- Fixed half of a drone's outrunner motor. It carries stator, bearings and speed controller.
- Datum: its underside, on a flat plate with four 3.4 mm holes at radius 40 (35, 145, 215 and 325 degrees).
- Controller, from below: a 72 mm board on three M2.5 screws at radius 21 (60, 180 and 300 degrees), with capacitors 8 mm thick. It sheds its heat upward through a soft pad.
- Three phase leads in 4 mm grommets pass at x = 33.5, y = -9, 0 and 9.
- Bearings 10 × 19 × 5 at heights 16 to 21 and 30 to 35.
- Stator: bore 26.06 mm, height 16 to 31, coils 1.8 mm lower.
- The rotor's rim, 87 mm across, ends at height 15. Its top turns at 36.
- Lift 74 N, upward through the lower bearing; torque 2.6 N m.
- Rain. 160 a year.

Bearings and stator must share one axis, because the air gap is small. So cup, floor and post are one turned piece of 6061, with both bearing seats bored and the post's outside turned in one chucking.

The post is 26 mm outside and keeps 3.5 mm of wall around the 19 mm seats. Between them a land of 16.5 mm bore, 9 mm long, gives each bearing a shoulder. The lower bearing pushes up against it: 74 N on about 70 mm² is 1 MPa. A 30 mm step at height 16 stops the stator.

Below, a cup 74 mm wide and 10 mm deep takes the board and its 8 mm capacitors. Its floor is 3 mm thick, enough for the M2.5 threads. It spreads the controller's heat and stays 1.2 mm clear of the coils.

The rim is 6.5 mm wide, so M3 threads fit at radius 40. Outside it is 87 mm, flush with the rotor.

The part in FreeCAD (millimetres):

```python
"""Motor base. Its underside lies at z = 20, so a height above the underside is z - 20."""

import math
import FreeCAD as App
import Part
from FreeCAD import Vector

Z = Vector(0, 0, 1)


def polar(radius, angle):
    return (radius * math.cos(math.radians(angle)), radius * math.sin(math.radians(angle)))


def circle_of(radius, count, start=0):
    return [polar(radius, start + 360 * k / count) for k in range(count)]


TAP_DRILL = {2.5: 2.05, 3: 2.5, 4: 3.3, 6: 5}
POD_Z = 18
POD_T = 2
POD_SCREWS = [polar(40, a) for a in (35, 145, 215, 325)]
BASE_Z = POD_Z + POD_T
CEILING = 30
BASE_TOP = 33
STATOR_Z = 36
POST_TOP = 55
BEARING = (10, 19, 5)  # 6800
SEAT_R = BEARING[1] / 2 + 0.005  # H7, with retaining compound
MOTOR_BASE = [(37, BASE_Z), (42.8, BASE_Z), (43.5, 20.7), (43.5, 32.5), (43, BASE_TOP), (15, BASE_TOP), (15, STATOR_Z), (13, STATOR_Z), (13, 54.5), (12.5, POST_TOP),
              (9.8, POST_TOP), (SEAT_R, 54.7), (SEAT_R, 50), (8.25, 50), (8.25, 41), (SEAT_R, 41), (SEAT_R, 30.3), (9.8, CEILING), (37, CEILING)]
ESC_SCREWS = circle_of(21, 3, 60)
PHASES = [(33.5, -9), (33.5, 0), (33.5, 9)]
BASE_HOLES = [*[(Vector(*p, BASE_Z), 3, 10, 7.5) for p in POD_SCREWS], *[(Vector(*p, CEILING), 2.5, 6, 4.5) for p in ESC_SCREWS],
              *[(Vector(*p, CEILING), 4, 6, 0) for p in PHASES]]


def turned(profile):
    points = [Vector(r, 0, z) for r, z in profile]
    face = Part.Face(Part.makePolygon(points + points[:1]))
    return face.revolve(Vector(0, 0, 0), Z, 360)


def drilled(shape, holes):
    for mouth, d, depth, tapped in holes:
        core = TAP_DRILL[d] if tapped else d
        shape = shape.cut(Part.makeCylinder(core / 2, depth - 0.3 * core, mouth, Z))
        if tapped:
            shape = shape.cut(Part.makeCylinder(d / 2, tapped, mouth, Z))
    return shape


result = drilled(turned(MOTOR_BASE), BASE_HOLES)
Part.show(result)
```
